- First link of a robot hand's little finger. Origin on the knuckle axis (Y), Z to the tip, +X to the palm.
- Knuckle: a 2.8 mm tongue with a 3.4 mm long spacer between two flanged ball bearings, 2 × 5 × 2.3 mm (flange 6.1 × 0.6). Range −10 to 95°.
- Middle joint: parallel axis at z = 22, range 0 to 120°. The next link's bearings stand 3.4 mm apart on a spacer 3.5 mm outside.
- Backward stop at −12°, on a fixed crest of 6.8 mm radius about the swing axis, which runs along X 9.5 mm below the knuckle. The crest reaches from x = −8.6 to −5.1.
- 0.5 mm cords, up to 94 N: one pulls this link from x = 3. One comes up the back in a 1.2 mm sheath and leaves at x = 3, z = 16.4. One for the end joint is held here and must be adjustable.
- Sleeve: 8.5 mm wide inside, x = −4.25 to 4.65, with its palm-side corners cut off 1.9 mm at 45° and a 5.6 mm channel back to −6.2. Behind, it is open 6.9 mm wide below a slope from z = 8.5 at x = −4 to z = 3 at x = −8, and has a 5.4 mm driver hole at z = 13.5. Its 2 mm screw is at z = 7. On the +Y side it has a 2.2 mm hole at x = 1.7, z = 9.4, through which this link's cord is changed.
- 20 a year.

The fork sets the width: 3.4 mm between the bearings and 2.3 mm for each one makes 8 mm, with the flanges sunk flush. That fits the sleeve with 0.25 mm on each side.

The shape is full of small crossing holes, so I print it in PA12. The fork is then reamed in line and spot-faced, and the cord holes are drilled.

Both ends are cut back by 62° on the palm side. Two such faces meet at 124°, just past the middle joint's range.

The link's own cord enters a 1 mm eye and is knotted in a 2.2 mm pocket that opens sideways. The next joint's sheath lies in a groove in the back, then slants through the bone to a stop before its eye.

A pad on the back takes an M2 insert. Its screw clamps the end joint's cord, which can be drawn tight again there.

The backward stop is a spur on both cheeks. Its sole has the crest's 6.8 mm curve, so it lands on a face and not on an edge.

The part in CadQuery (millimetres):

```python
"""Short base bone."""

import math
import cadquery as cq

GAP = 0.3
PRESS = 0.05
SMALL_PILOT = 1.6
F682 = (2, 5, 2.3, 6.1, 0.6)
FLANGE_ROOM = 0.2  # a spot face over its bearing's flange
LEAD_IN = 0.3
CORD_HOLE = 1
GROOVE_W = 1.1
CAP_HOLE = 2
KNOT_HOLE = 2.2
SHORT = 22
BONE_R, BONE_FRONT, BONE_EDGE = 4, 4.4, 1.8
TONGUE = 2.8
FORK = 3.4
CROTCH = 4.3
SPACER_D = 3.5
VEE = 62  # the palm side is cut back by this angle at each joint
GUIDE_X, GUIDE_Z, KNOT_X, KNOT_Z = 3, 5.6, 1.7, 9.4  # the flexor's eyes in the faces of the V, and its knot
GROOVE_R, COUPLING_EYE = 2.4, ((-2.6, -4.2), (-5.3, -5.9))  # drum for the coupling cord, and the ends (x, z from the joint) of its eye
CLAMP_X = -5.3
CLAMP_DROP = 8.5
CLAMP_W = 5
CLAMP_INSERT = (3, 3)
BONE_STOP = 0.7
BACK_X, BACK_RISE = -3.2, 14.5  # a sheath lies in the bone's back until this far below the next joint
SCREW_Z = 7  # the sleeve's screw
KNUCKLE = 9.5
BACK_STOP, CREST_R = -12, 6.8  # at this angle a spur on the base bone lands on the fixed crest, which is round about the swing axis
SPUR_X, SPUR_Z, SPUR_W = (-8, -5.7), (-2.6, 2.5, 8), 6.4  # its foot; its sole, its shoulder and where it runs out in the bone's back
FAR = 60


def block(x, y, z):
    """A box between the given limits."""
    return (
        cq.Workplane("XY")
        .box(abs(x[1] - x[0]), abs(y[1] - y[0]), abs(z[1] - z[0]))
        .translate((sum(x) / 2, sum(y) / 2, sum(z) / 2))
    )


def boss(start, end, diameter):
    """A cylinder from one point to another."""
    along = cq.Vector(end) - cq.Vector(start)
    return cq.Workplane(cq.Plane(start, normal=along)).circle(diameter / 2).extrude(along.Length)


def beyond(start, end, share):
    """On the line through two points, this share of the way from the first to the second."""
    return start + (end - start) * share


def fork_end(body):
    """The two cheeks at a bone's foot with their bearing seats, and the eye and knot of its flexor."""
    body = body.cut(block((-FAR, FAR), (-FORK / 2, FORK / 2), (-FAR, CROTCH)))

    # the bearing's flange stops in a spot face, flush with the mouth
    mouth = FORK / 2 + F682[2]
    shoulder = mouth - F682[4]
    bore_r, flange_r = (F682[1] - PRESS) / 2, (F682[3] + FLANGE_ROOM) / 2
    seats = (
        cq.Workplane("XY")
        .polyline([
            (0, 0), (bore_r, 0), (bore_r, shoulder - LEAD_IN), (bore_r + LEAD_IN, shoulder),
            (flange_r, shoulder), (flange_r, mouth), (0, mouth),
        ])
        .close()
        .revolve(360, (0, 0), (0, 1))
        .mirror("XZ", union=True)
    )
    edges = (
        cq.Workplane("XY", origin=(0, 0, CROTCH))
        .polyline([
            (BONE_FRONT - BONE_EDGE - 1, BONE_R + 1),
            (BONE_FRONT, BONE_R - BONE_EDGE),
            (BONE_FRONT, BONE_R + 1),
        ])
        .close()
        .extrude(FAR)
        .mirror("XZ", union=True)
    )
    body = body.cut(seats).cut(edges)

    # leans out, so that the cord turns little at its mouth when the joint is bent
    eye, knot = cq.Vector(GUIDE_X, 0, GUIDE_Z), cq.Vector(KNOT_X, 0, KNOT_Z)
    body = body.cut(boss(beyond(eye, knot, -0.4), knot, CORD_HOLE))
    # open to the side through bone and sleeve, so that a cord is changed with the finger whole
    return body.cut(boss((KNOT_X, -KNOT_HOLE / 2, KNOT_Z), (KNOT_X, FAR, KNOT_Z), KNOT_HOLE))


def tongue_end(body, length):
    """The seat of a tongue's steel spacer, which the pivot screw clamps between the inner rings, and its cord groove."""
    r, mouth, end = (SPACER_D - PRESS) / 2, TONGUE / 2, -TONGUE / 2 - GAP
    seat = (
        cq.Workplane("XY", origin=(0, 0, length))
        .polyline([(0, end), (r, end), (r, mouth - LEAD_IN), (r + LEAD_IN, mouth), (0, mouth)])
        .close()
        .revolve(360, (0, 0), (0, 1))
    )
    neck = GROOVE_R - 0.3
    groove = (
        cq.Workplane("XZ", origin=(0, 0, length))
        .circle(GUIDE_Z)
        .circle(GROOVE_R)
        .extrude(GROOVE_W / 2, both=True)
        .cut(block((-neck, neck), (-GROOVE_W, GROOVE_W), (0, length)))  # the neck stays solid
    )
    return body.cut(seat).cut(groove)


def bone(length):
    rise = BONE_FRONT * math.tan(math.radians(VEE))
    body = (
        cq.Workplane("XZ")
        .polyline([
            (-BONE_R, 0), (0, 0), (BONE_FRONT, rise),
            (BONE_FRONT, length - rise), (0, length), (-BONE_R, length),
        ])
        .close()
        .extrude(BONE_R, both=True)
    )
    for z in (0, length):
        body = body.union(boss((0, -BONE_R, z), (0, BONE_R, z), 2 * BONE_R))
    for side in (-1, 1):
        body = body.cut(block((-FAR, FAR), (side * TONGUE / 2, side * FAR), (length - CROTCH, FAR)))
    body = fork_end(body)
    body = tongue_end(body, length)

    # from the bone's back to the eye below its tongue
    turn = cq.Vector(BACK_X, 0, length - BACK_RISE)
    eye = cq.Vector(GUIDE_X, 0, length - GUIDE_Z)
    return (
        body
        .cut(block((-FAR, BACK_X + 0.9), (-0.9, 0.9), (0, turn.z + 1.5)))  # way for the next joint's cord
        .cut(boss(turn, beyond(turn, eye, BONE_STOP), CAP_HOLE))
        .cut(boss(turn, beyond(turn, eye, 1.2), CORD_HOLE))
        .cut(boss((0, -FAR, SCREW_Z), (0, FAR, SCREW_Z), SMALL_PILOT))
    )


def spur():
    """Stands on both cheeks, with a way for the next joint's sheath between them; its sole has the curve of the fixed crest."""
    (back, front), (sole, shoulder, top) = SPUR_X, SPUR_Z
    crest = (
        cq.Workplane("YZ")
        .center(0, -KNUCKLE)
        .circle(CREST_R)
        .extrude(-FAR)
        .rotate((0, 0, 0), (0, 1, 0), -BACK_STOP)
    )
    return (
        cq.Workplane("XZ")
        .polyline([
            (back, sole), (front, sole), (front, 0), (0.5 - BONE_R, 0),
            (0.5 - BONE_R, top), (-BONE_R, top), (back, shoulder),
        ])
        .close()
        .extrude(SPUR_W / 2, both=True)
        .cut(block((front, 0), (-FORK / 2, FORK / 2), (-FAR, FAR)))
        .cut(crest)
    )


length = SHORT

clamp_z = length - CLAMP_DROP
# from the drum's groove out to the clamp
drum_end, mouth = [cq.Vector(x, 0, length + z) for x, z in COUPLING_EYE]

result = (
    bone(length)
    .union(spur())
    .union(block((CLAMP_X, 0.6 - BONE_R), (-CLAMP_W / 2, CLAMP_W / 2), (clamp_z - CLAMP_W / 2, length - CROTCH + 1.1)))
    .cut(boss((CLAMP_X, 0, clamp_z), (CLAMP_X + CLAMP_INSERT[1] + 0.3, 0, clamp_z), CLAMP_INSERT[0]))  # M2 heat-set insert
    .cut(boss(drum_end, beyond(drum_end, mouth, 1.3), CORD_HOLE))
)
```
